People with weak hands must be able to open and close the water filler of a small garden robot with this part. It screws onto a brass neck, M22 × 1.5, whose flat rim is the datum: the thread runs 7 mm down from the rim, a 24 mm flange lies 10 mm down and the deck 10.5 mm down, and the nearest circuit board stands 18 mm from the axis, behind the neck. A post stands 23 mm from the axis, ahead and to the left; straight to the left and right fingers have room. The tank is vented elsewhere, so the part only keeps out dirt and splashes; twelve a year are wanted.

Grip comes first. The rim is 28 mm across and 13 mm high, which leaves 4 mm to the nearest board. A fingertip, some 15 mm thick, does not go in there, so thumb and finger take the rim from left and right. A smooth rim of wet acetal slips in weak fingers, so a straight knurl of 1 mm pitch, 88 grooves, is cut all round it. It is 0.4 mm deep: at 0.5 mm the 90° grooves would all but meet in sharp crests, whereas this depth leaves flats 0.2 mm wide between them and lets the grooves run out in the rim's chamfers. The knurl is cut, not pressed, so the rim stays 28 mm across.

I turn it from acetal bar: it runs smoothly on a brass thread without grease and does not mind water. Rim, bore and thread are cut in one chucking, so they run true to each other, and the top is faced afterwards.

The skirt reaches 9.5 mm down, 0.5 mm short of the flange, so the cap always closes on the neck's rim. Inside, the top 3 mm are relieved to 22.4 mm. That gives the threading tool its run-out and lets the neck's first turns pass freely. The thread below still meets 4 mm of the neck's. The top is 3.5 mm thick.

The part in build123d (millimetres):

```python
"""Filler cap. M22 x 1.5 inside a knurled rim; it seats on the neck at z = 0."""

from build123d import *

FILLER_THREAD = 22
THREAD_RELIEF_L = 3
CAP_D, CAP_H = 28, 13  # a rim that fingers can grip
KNURL_TEETH, KNURL_DEPTH = 88, 0.4  # straight, 1 mm pitch, 90 degree grooves; cut, not pressed
CAP_SKIRT, CAP_RELIEF_D = 9.5, 22.4
EDGE = 0.5  # chamfers on the rim's outer edges


def half_section(*points):
    """The section of a round piece from its (radius, z) corners."""
    with BuildSketch(Plane.XZ, mode=Mode.PRIVATE) as section:
        Polygon(*points, align=None)
    return section.sketch


def turned(*points):
    with BuildPart() as piece:
        revolve(half_section(*points), Axis.Z)
    return piece.part


thread, relief, top = FILLER_THREAD / 2, CAP_RELIEF_D / 2, CAP_H - CAP_SKIRT

smooth = turned((0, 0), (relief, 0), (relief, -THREAD_RELIEF_L), (thread, -THREAD_RELIEF_L), (thread, -CAP_SKIRT), (CAP_D / 2 - EDGE, -CAP_SKIRT), (CAP_D / 2, EDGE - CAP_SKIRT),
              (CAP_D / 2, top - EDGE), (CAP_D / 2 - EDGE, top), (0, top))

reach = KNURL_DEPTH + 0.05  # from a groove's bottom to just outside the rim

with BuildPart() as cap:
    add(smooth)
    with BuildSketch(Plane.XY.offset(top)), PolarLocations(CAP_D / 2 - KNURL_DEPTH, KNURL_TEETH, 180 / KNURL_TEETH):
        Polygon((0, 0), (reach, -reach), (reach, reach), align=None)
    extrude(amount=-CAP_H, mode=Mode.SUBTRACT)

result = cap.part
```
